- Job: hang a robot's 300 mm outer arm under its inner arm, in line with the elbow axis.
- Datum: elbow axis; z = 0 on the elbow reducer's output face.
- Below: the reducer's flange, Ø90, from z -10 to 0, with twelve M3 threads 9 deep on Ø84, the first at 18°.
- Above: the inner arm's seat at z 187, in a recess Ø93 and 2 deep. Eight M5 screws come down through it on Ø70, the first at 22.5°; a 4 mm pin sits at 180° on Ø70.
- The elbow is joined first, on the bench.
- A 15.2 mm cable bundle twists inside, entering through a Ø56 opening.
- A 4 mm gauge pin enters from the side at 90°, z 9.
- The outer arm's cover circles 58 mm from the axis.
- Loads: 73 N m torque; bending 30 N m pressing, 220 swinging; 11 kg hanging.
- Indoors; 300 a year.

Strength is ample (220 N m gives 7 MPa); stiffness matters, as tilt is magnified 300 mm out. I turn the column from thick 6061 tube, over 93 mm outside, down to 78 mm outside and 60 inside. Under 30 N m it tilts 30,000 x 197 / (69,000 x 1.18 million) = 0.00007 rad, or 0.02 mm at the tool. The bore is wider than the 56 mm opening above, so it adds no step.

Both ends widen to 93 mm. The foot has a skirt 10 mm deep that centres on the reducer's flange, and the head fits the arm's recess. A chuck would hide one end, so the bore is finished first and both seats are turned in one setting on an expanding mandrel in it, which keeps the two joints in line.

The twelve M3 screws share 73 / 0.042 = 1.7 kN, 145 N each. They sit outside the tube, under the head flange, so twelve 5.8 mm holes in the head let each screw and a straight driver through. The gauge hole lies between two of them.

CAD program (build123d, mm):

```python
"""Column; z = 0 on the skirt's lower edge, 10 below the reducer's output face."""

import math
from types import SimpleNamespace as Sizes
from build123d import *

LEAD_IN = 0.5  # chamfer on bores, spigots and outlines
EDGE_BREAK = 0.3  # chamfer on the other cut edges that a hand or a cable meets
FIT = 0.03  # clearance of a pilot, off the shaft
PITCH = {3: 0.5, 4: 0.7, 5: 0.8, 6: 1}
CLEAR = {3: 3.4, 4: 4.5, 5: 5.5, 8: 9}
DOWEL_D = 4
DOWEL_DEPTH = 5.5


def ring(pcd, count, start=0, x=0):
    """Places on a bolt circle about (x, 0)."""
    turns = [math.radians(start + k * 360 / count) for k in range(count)]
    return [(x + pcd / 2 * math.cos(t), pcd / 2 * math.sin(t)) for t in turns]


COLUMN_D, COLUMN_FLANGE_D, COLUMN_H, COLUMN_FOOT, COLUMN_HEAD = 78, 93, 197, 28, 13
COLUMN_BORE = 60
COLUMN_THREAD = 11.5
COLUMN_HEAD_HOLES, COLUMN_DOWEL = ring(70, 8, 22.5), (-35, 0)
COLUMN_FOOT_HOLES, DRIVER_WAY_D = ring(84, 12, 18), 5.8  # the head flange lets each foot screw and its driver through
J2_ZERO = (19, 39)  # heights of two pin holes that a gauge lines up: this column's, and the outer arm's from its own underside
R20 = Sizes(ring=82, ring_h=14, pilot=54, pilot_l=10, boss=72, boss_z=28, band=85, band_z=25, od=90, top=35, in_d=32, in_z=18, bore=21)
DOWN = (Align.CENTER, Align.CENTER, Align.MAX)


def half_section(*corners):
    """The section of a round piece, from corners (diameter, z)."""
    return Face(Wire.make_polygon([(d / 2, 0, z) for d, z in corners]))


def from_above(z, places=((0, 0),)):
    return Locations(*[Location((x, y, z)) for x, y in places])


def drill(d, depth):
    Cylinder(d / 2, depth, align=DOWN, mode=Mode.SUBTRACT)


def tap(size, depth):
    """A blind thread; its pilot goes two pitches deeper."""
    drill(size, depth)
    drill(size - PITCH[size], depth + 2 * PITCH[size])


COLUMN_SKIRT, COLUMN_EDGE = R20.top - R20.band_z, 1

head, c = COLUMN_FLANGE_D - FIT, LEAD_IN
with BuildPart() as column:
    revolve(half_section((R20.od + c, 0), (COLUMN_FLANGE_D - 2 * EDGE_BREAK, 0), (COLUMN_FLANGE_D, EDGE_BREAK),
                         (COLUMN_FLANGE_D, COLUMN_FOOT - c), (COLUMN_FLANGE_D - 2 * c, COLUMN_FOOT), (COLUMN_D, COLUMN_FOOT),
                         (COLUMN_D, COLUMN_H - COLUMN_HEAD), (head - 2 * COLUMN_EDGE, COLUMN_H - COLUMN_HEAD), (head, COLUMN_H - COLUMN_HEAD + COLUMN_EDGE),
                         (head, COLUMN_H - c), (head - 2 * c, COLUMN_H), (COLUMN_BORE + 2 * c, COLUMN_H), (COLUMN_BORE, COLUMN_H - c),
                         (COLUMN_BORE, COLUMN_SKIRT), (R20.od, COLUMN_SKIRT), (R20.od, c / 2)), Axis.Z)
    with from_above(COLUMN_FOOT, COLUMN_FOOT_HOLES):
        drill(CLEAR[3], COLUMN_FOOT - COLUMN_SKIRT)
    with from_above(COLUMN_H, COLUMN_HEAD_HOLES):
        tap(5, COLUMN_THREAD)
    with from_above(COLUMN_H, [COLUMN_DOWEL]):
        drill(DOWEL_D, DOWEL_DEPTH)
    with from_above(COLUMN_H, COLUMN_FOOT_HOLES):
        drill(DRIVER_WAY_D, COLUMN_HEAD)
    with Locations(Location((0, COLUMN_FLANGE_D / 2, J2_ZERO[0]), (-90, 0, 0))):
        drill(DOWEL_D, DOWEL_DEPTH)

result = column.part
```
